The control panel of a countertop food machine needs a front piece that fills a 274 x 67 mm window in a vertical 1.5 mm steel wall, and is read by someone standing. From the centre of its face it carries: a 22 mm push switch 106 mm to the left; a vacuum gauge 39 mm across and 34 mm long, with a G1/8 stem, 100 mm to the right; and a circuit board with screw holes at ±64 and ±21 mm. The board has four keys 11 mm tall at ±52.5 and ±12 mm, two 3 mm lamps 14 mm to the left, 5.5 and 16.5 mm down, and a display 12.5 mm up, behind a window of 26 x 16 x 1 mm. A film on a 0.5 mm spacer covers the face. Two spring clamps behind the wall hold the piece, with screws at ±131 and ±26 mm and their seats 19 mm behind the face. Mains wiring is near; 2,000 a year.

A standing reader looks down, so the face leans back 15° in a recess, inside a frame 299 x 94 mm that laps the wall by at least 12 mm. With so many holes, bosses and a well in one piece, injection moulding pays at this volume. ABS of flame class V0 suits the mains nearby.

The mould opens square to the leaning face, so every hole and boss draws straight. The frame's sides slope 20°, which still leaves 5° of draft on the side that the lean works against.

Walls are 2.5 mm, and the bosses are cored to 2.4 mm for tapping screws. The board's bosses end 10.6 mm behind the face: the 11 mm keys then stop 0.1 mm under the film. The gauge sits in a well 33 mm deep and 43 mm wide, so its rim stands only 1 mm proud of the face. A 1 mm step round the display opening takes a window flush.

The model, in CadQuery:

```python
"""Bezel. The origin is the point on the face that the brief measures from; the recess's floor is centred 1 mm above it. x to the right, y up, z toward the reader."""

from math import cos, radians, sin, tan
import cadquery as cq

SIDES = (-1, 1)
DEPTH = 525
PANEL_LEAN, PANEL_WALL = 15, 2.5
LEAN_COS, LEAN_SIN = cos(radians(PANEL_LEAN)), sin(radians(PANEL_LEAN))
FRONT_OUT, FRONT_UP = DEPTH / 2 - 257, 110 - 106
FRONT = cq.Plane(
    origin=(0, FRONT_UP * LEAN_COS - FRONT_OUT * LEAN_SIN, FRONT_OUT * LEAN_COS + FRONT_UP * LEAN_SIN),
    xDir=(1, 0, 0),
    normal=(0, -LEAN_SIN, LEAN_COS),
)
FRAME_W, FRAME_H, FRAME_T, FRAME_R = 299, 94, 5, 9
RECESS_W, RECESS_H, RECESS_Y = 266, 59, 1
OVERLAY_T = 0.5
KEYS = [(s * 52.5, t * 12) for s in SIDES for t in SIDES]
DISPLAY_Y = 12.5
LENS_W = 26
LENS_H = 16
LENS_T = 1
LAMPS = [(-14, -5.5), (-14, -16.5)]
SWITCH_X, GAUGE_X, WELL_D, WELL_H = -106, 100, 43, 33
PLUNGER_D, PLUNGER_H = 3.5, 11  # the keys' switches end just under the film
BOARD_Z = OVERLAY_T - 0.1 - PLUNGER_H
BOARD_HOLES = [(s * 64, t * 21) for s in SIDES for t in SIDES]
CLAMP_X = 131
CLAMP_SCREW = 26
CLAMP_Z = -19


def rounded_rect(w, h, r):
    return cq.Sketch().rect(w, h).vertices().fillet(r)


def rod(places, d, z0, z1, taper):
    """Round bosses or holes, d across at z0, that narrow by taper degrees toward z1."""
    r, far, length = d / 2, d / 2 - abs(z1 - z0) * tan(radians(taper)), abs(z1 - z0)
    cone = cq.Solid.makeCone(r, far, length, cq.Vector(0, 0, z0), cq.Vector(0, 0, z1 - z0))
    return cq.Workplane("XY").pushPoints(places).eachpoint(lambda loc: cone.moved(loc))


def bezel_frame(inset):
    return (
        cq.Workplane(FRONT)
        .placeSketch(rounded_rect(FRAME_W - 2.2 * inset, FRAME_H - 2.2 * inset, FRAME_R - inset))
        .extrude(FRAME_T - inset, taper=20)
        .faces(cq.selectors.DirectionMinMaxSelector(FRONT.zDir))
        .edges()
        .fillet(3.5 - inset)
    )


def bezel_recess(grow):
    """The leaning recess with the gauge's well, grown by so much."""
    above = cq.Workplane(FRONT).workplane(offset=FRAME_T + 1 - grow).rect(400, 200).extrude(100)
    return (
        cq.Workplane("XY", origin=(0, RECESS_Y, -grow))
        .placeSketch(rounded_rect(RECESS_W + 2 * grow, RECESS_H + 2 * grow, 1.5 + grow))
        .extrude(30, taper=-1.5)
        .union(rod([(GAUGE_X, 0)], WELL_D + 2 * grow, 0, -WELL_H - grow, 1.5))
        .cut(above)
    )


def bezel_openings():
    display = cq.Workplane("XY", origin=(0, DISPLAY_Y, 0))
    lens = display.placeSketch(rounded_rect(LENS_W + 0.3, LENS_H + 0.3, 5)).extrude(-LENS_T)
    window = display.placeSketch(rounded_rect(LENS_W - 3, LENS_H - 3, 3.5)).extrude(-PANEL_WALL)
    openings = bezel_recess(0).union(lens).union(window)
    for places, d in ((KEYS, PLUNGER_D + 0.8), (LAMPS, 3.4), ([(SWITCH_X, 0)], 22.3)):  # a 22 mm panel switch
        openings = openings.union(cq.Workplane("XY").pushPoints(places).circle(d / 2).extrude(-PANEL_WALL))
    gauge_hole = cq.Workplane("XY", origin=(GAUGE_X, 0, -WELL_H)).circle(10.2 / 2).extrude(-PANEL_WALL)
    return openings.union(gauge_hole)


CLAMP_HOLES = [(s * CLAMP_X, t * CLAMP_SCREW) for s in SIDES for t in SIDES]

bezel = bezel_frame(0).cut(bezel_frame(PANEL_WALL)).union(bezel_recess(PANEL_WALL))
for places, z in ((BOARD_HOLES, BOARD_Z), (CLAMP_HOLES, CLAMP_Z)):
    bezel = bezel.union(rod(places, 6, z, -PANEL_WALL, -0.75))  # screw bosses
    bezel = bezel.cut(rod(places, 2.4, z, -PANEL_WALL, 0.5))
bezel = bezel.cut(bezel_openings())

result = bezel
```
